- Motor shaft of a robot joint, at up to 3,560 rpm and 1.2 N m.
- A fixed-length 15 mm cable tube passes through it and turns at another speed; they must not touch.
- Positions along the axis, from the front end:
  - grease seal between the reducer input and the cable tube, ahead of the shaft: -3 to 0 mm
  - reducer input, 19 mm bore with a flat 9.04 mm from the axis: 0 to 6 mm
  - grease seal for a 20 mm shaft: 6.5 to 9.5
  - ball bearing 20 x 27 x 4: 10.5 to 14.5
  - magnet rotor, 22 mm bore: 18.5 to 38.5
  - second such bearing: 44.4 to 48.4
  - brake disc, 19 mm bore, same flat, must slide 0.1 mm either way: 51 to 59
  - encoder ring, 19 mm bore, locked by a set screw: 61.7 to 66.2; its magnet disc, 16 mm bore, then covers the shaft's end up to 67.2
- Grease in front, dry behind.
- 150 a year.

The tube inside and the 20 mm bearings outside leave little wall. A 16 mm bore clears the tube by 0.5 mm all round, and the 18.96 mm ends are then 1.48 mm thick, or 1 mm at the flats. Strength isn't the limit: 1.2 N m gives about 2 MPa of shear in the full ring.

The surface matters more. The seal rubs at π × 0.020 × 59.3 = 3.7 m/s, so the shaft is turned from 42CrMo4 and its journals are ground to k5 and Ra 0.4. The front journal serves both bearing and seal. A seal's track should have at least 45 HRC, and 42CrMo4 as bought has about 30, so the shaft is nitrided 0.3 mm deep between turning and grinding. Grinding takes at most 0.1 mm of that and leaves the track above 45 HRC. Quenching would harden it too, but could warp so thin a tube by more than the 0.04 mm of play on which the brake disc slides.

Each bearing seats against a 21.96 mm body from its own end. A 25 mm collar sets the magnet rotor's position. One flat at the front drives the reducer; another at the rear takes the brake disc and the encoder's set screw.

The rear journal ends at 50.5 mm, 0.5 mm short of the brake disc's hub. A journal that ran on to the hub, at 51 mm, would keep the disc from sliding the 0.1 mm forward that lets the brake grip both its faces, and up to half the braking torque would be lost.

CAD program (CadQuery, mm):

```python
"""Large rotor shaft. Hollow; the wave generator (the reducer's input) sits on one flat, the brake's hub and the encoder ring on the other.
Its front end, from which the brief measures, lies at z = 30."""

import cadquery as cq

SLIP = 0.04  # comes off a spigot that slides into its bore

# The large joint. z runs from the housing's output face to the cap, x out through the side port.
GEAR_END = 38
STACK = 20
NOSE = 3  # how far the wave generator's hub stands out for the tube's seal

ROTOR_BEARING = (20, 27, 4)
JOURNAL_D = ROTOR_BEARING[0] + 0.01  # k5, ground after nitriding; the front journal is also the shaft seal's track
PRELOAD_H = 0.6
SHAFT_BORE, SHAFT_END, SHAFT_BODY = 16, 19, 22
SHAFT_FLAT = 9  # from the axis
TUBE_SEAL_W = 3
END_TURNS = 4
POST_H = 16
BRAKE_EAR = 2.5
BOARD_AT = BRAKE_EAR + POST_H
HEAD_H = 0.9
AIR_GAP = 0.4
RING_GAP = HEAD_H + AIR_GAP
RING_FACE = 1.5
SHAFT_TAIL = BOARD_AT - RING_GAP - RING_FACE

shaft_start = GEAR_END - 8 - NOSE + TUBE_SEAL_W
back = GEAR_END + STACK + 22  # rear face of the motor carrier
stack_start = GEAR_END + 6.5 + END_TURNS
rear_bearing_at = back - 1 - PRELOAD_H - ROTOR_BEARING[2]

# Where the rotor shaft's front and rear journal start and end. The rear one stops 0.5 short of the brake disc's hub, so that the disc can slide.
nose, front = GEAR_END - 2, GEAR_END + 2.5 + ROTOR_BEARING[2]
rear, heel = rear_bearing_at, back + 0.5

inner, end, journal, body = SHAFT_BORE / 2, (SHAFT_END - SLIP) / 2, JOURNAL_D / 2, (SHAFT_BODY - SLIP) / 2
tail = back + SHAFT_TAIL

# Corners (r, z) of the turned piece
rotor_shaft_section = [
    (inner, shaft_start),
    (end - 0.3, shaft_start), (end, shaft_start + 0.3),
    (end, nose),
    (journal - 0.2, nose), (journal, nose + 0.2),
    (journal, front),
    (body, front),
    (body, GEAR_END + 8.5),
    (body + 1.5, GEAR_END + 8.5),
    (body + 1.5, stack_start),
    (body, stack_start),
    (body, rear - 0.3), (body - 0.3, rear),
    (journal, rear),
    (journal, heel - 0.2), (journal - 0.2, heel),
    (end, heel),
    (end, tail - 0.3), (end - 0.3, tail),
    (inner, tail),
]


def beyond_flat(x, z):
    return cq.Workplane("XY", origin=(x + 0.5, 0, z)).rect(1, 8)


part = cq.Workplane("XZ").polyline(rotor_shaft_section).close().revolve(360, (0, 0, 0), (0, 1, 0))
for shoulder, length in ((nose, -BOARD_AT), (heel, BOARD_AT)):
    part = part.cut(beyond_flat(SHAFT_FLAT, shoulder).extrude(length))

result = part
```
